Each mask aligner needs five upright guides of one kind: three for a lift plate that rises 8 mm under the wafer stage, and two for the lamp's holder, which is set ±3 mm in height. Measured from the face in which they stand, their holes are 7.98 mm across and at least 10 mm deep; the lift plate's sintered bronze bushes, 8 mm in bore, reach from 14 to 30 mm when lowered, the lamp holder's 8 mm bores in aluminium from 10 to 30 mm in mid-travel, and the nearest part overhead lies at 45.5 mm. The lift's three stand on a radius of 54 mm, where a 1:3 slope under 122 N pushes the plate sideways with 122/3 = 41 N, at worst all on one of them; at 60 machines that makes 300 a year.

One post can serve both places, because both offer the same hole and the same 8 mm running bore. The lift sets the length: its bush ends 38 mm up when raised, so the post stands 40 mm out of its 10 mm deep seat, 50 mm in all.

A plain 8 mm pin would hold in the 7.98 mm hole but bind in an 8 mm bush. So only the foot, 10 mm long, is 8.00 mm; the rest is ground to 7.96 mm and runs with 0.04 mm of play. Both ends have 0.5 mm chamfers, which lead the foot into its hole and the bush onto the post.

Stiffness is ample. With the bush's middle 30 mm up, 41 N bends the post by 41 × 30³/(3 × 200,000 × 197) = 0.01 mm.

I chose stainless 420, turned and then hardened, so that the sliding bushes do not wear it. The step is ground after hardening.

The part in FreeCAD (millimetres):

```python
"""Guide post. Its foot is pressed in; the rest is ground smaller, to run in a stock bush.
z counts from the foot's lower end; the face in which the post stands lies at z = 10."""

import FreeCAD as App
import Part
from FreeCAD import Vector

POST_D = 8
POST_FOOT = 10
POST_H = 50
PLAY = 0.04

foot = Part.makeCylinder(POST_D / 2, POST_FOOT)
shank = Part.makeCylinder((POST_D - PLAY) / 2, POST_H - POST_FOOT, Vector(0, 0, POST_FOOT))
post = foot.fuse(shank).removeSplitter()

# Chamfer the rims at both ends
rims = [e for e in post.Edges
        if abs(e.CenterOfMass.z) < 1e-4 or abs(e.CenterOfMass.z - POST_H) < 1e-4]
post = post.makeChamfer(0.5, rims)

result = post
Part.show(result)
```
